We need 400 a year of the front half of a casing round a pump's tower; it keeps fingers and splashes out and carries no thrust. The frame inside is 104 mm wide and 100 deep, centred on the tower's axis, and its top lies 484 mm above the base case on which the casing ends; a 41 mm cylinder rises from it on the axis. M4 screws with 12 mm washers enter the frame's sides in the plane of the axis, 55 and 415 mm up, and hold this half together with a rear one, while a 1/4 in lock screw in front, 476 up on the centre line, and M5 bracket threads in both sides, 35 mm in front of the axis and 442 and 461 up, must stay within reach.

Since it carries nothing but itself, the cover is 1.5 mm DC01 sheet, laser-cut, bent and painted. It is a channel with its top folded over the frame. A half-round cut-out in the top leaves 1 mm round the cylinder.

The side edges stop 2.3 mm short of the axis plane. With a rear half that does the same, the 4.6 mm seam passes the M4 screws, and each washer laps 3.7 mm over either edge. So the cover needs no screw holes of its own and comes off forwards once the screws are loose.

The sides lean in by 0.3 mm from bend to edge. The edges then touch the 104 mm frame where the washers press, while the bends stay clear of it. Notches of 4 mm at the top corners keep the folds apart. Five 7 mm holes give access to the lock screw and the four bracket threads.

The model, in build123d:

```python
"""Front cover. z = 0 is its foot, 0.3 mm above the top of the base case, and the front faces -Y.

BASE_TOP, TOWER_TOP, LOCK_Z and BRACKET_Z are heights above the table, 135 mm below the top of the base case.
"""

from build123d import *

BOTH = (1, -1)
SHEET = 1.5
BASE_TOP = 135
TOWER_TOP = 621
BLOCK_W = 81
PLATE_T = 11.5
LOCK_Z = 611
TOWER = BLOCK_W + 2 * PLATE_T + 2 * SHEET
COVER_Z, SEAM, CORNER_RELIEF, COVER_HOLE = BASE_TOP + 0.3, 4.6, 4, 7
TOE_IN = 0.3  # the covers clear the frame at their bends, and touch it at their edges
BRACKET_Y, BRACKET_Z = 35, (577, 596)  # tapped holes for valve brackets
CYL_D = 41


def outline(points, plane=Plane.XZ):
    """A closed sketch; a third number rounds that corner."""
    with BuildSketch() as sketch:
        Polygon(*[p[:2] for p in points], align=None)
        for x, y, radius in [p for p in points if len(p) == 3]:
            fillet(sketch.vertices().sort_by_distance((x, y, 0))[0], radius)
    return plane * sketch.sketch


def folded(points, t, plane):
    """The section of a bent sheet, from the corners of its outer face taken anticlockwise; a third number is an inside radius."""
    corners, radii = [Vector(*p[:2]) for p in points], [(*p, t)[2] for p in points[1:-1]]
    normals = [(b - a).normalized().rotate(Axis.Z, 90) for a, b in zip(corners, corners[1:])]
    inner = [p + (m + n) * t / (1 + m.dot(n)) for p, m, n in zip(corners, [normals[0], *normals], [*normals, normals[-1]])]
    outside, inside = [[(side[0].X, side[0].Y), *[(p.X, p.Y, r + more) for p, r in zip(side[1:], radii)], (side[-1].X, side[-1].Y)]
                       for side, more in ((corners, t), (inner, 0))]
    return outline(outside + inside[::-1], plane)


def facing(at, way):
    return Location(Plane(origin=at, z_dir=way))


def holes(places, d, depth=None):
    with Locations(*places):
        Hole(d / 2, depth)


def tower_cover(openings):
    """A channel with its top folded over round the cylinder; the tower's axis is z."""
    half, edge, height = TOWER / 2, -SEAM / 2, TOWER_TOP - COVER_Z
    with BuildPart() as cover:
        extrude(folded([(-half, edge), (-half - TOE_IN, -half), (half + TOE_IN, -half), (half, edge)], SHEET, Plane.XY),
                height - SHEET - 0.3, dir=(0, 0, 1))
        with Locations((0, -half, height)):
            Box(2 * TOWER, 2 * CORNER_RELIEF, 2 * CORNER_RELIEF, mode=Mode.SUBTRACT)
        extrude(folded([(edge, height), (-half, height), (-half, height - CORNER_RELIEF)], SHEET, Plane.YZ), half, both=True)
        with Locations((half, -half, height), (-half, -half, height)):
            Box(2 * CORNER_RELIEF, 2 * CORNER_RELIEF, 2 * CORNER_RELIEF, mode=Mode.SUBTRACT)
        Hole(CYL_D / 2 + 1)
        holes([facing((x, -half, z - COVER_Z), (0, -1, 0)) for x, z in openings], COVER_HOLE, SHEET)
    return cover.part


with BuildPart() as cover:
    add(tower_cover([(0, LOCK_Z)]))
    holes([facing((s * (TOWER / 2 + 1), -BRACKET_Y, z - COVER_Z), (s * (TOWER - SEAM) / 2, TOE_IN, 0)) for z in BRACKET_Z for s in BOTH],
          COVER_HOLE, 3 * SHEET)

result = cover.part
```
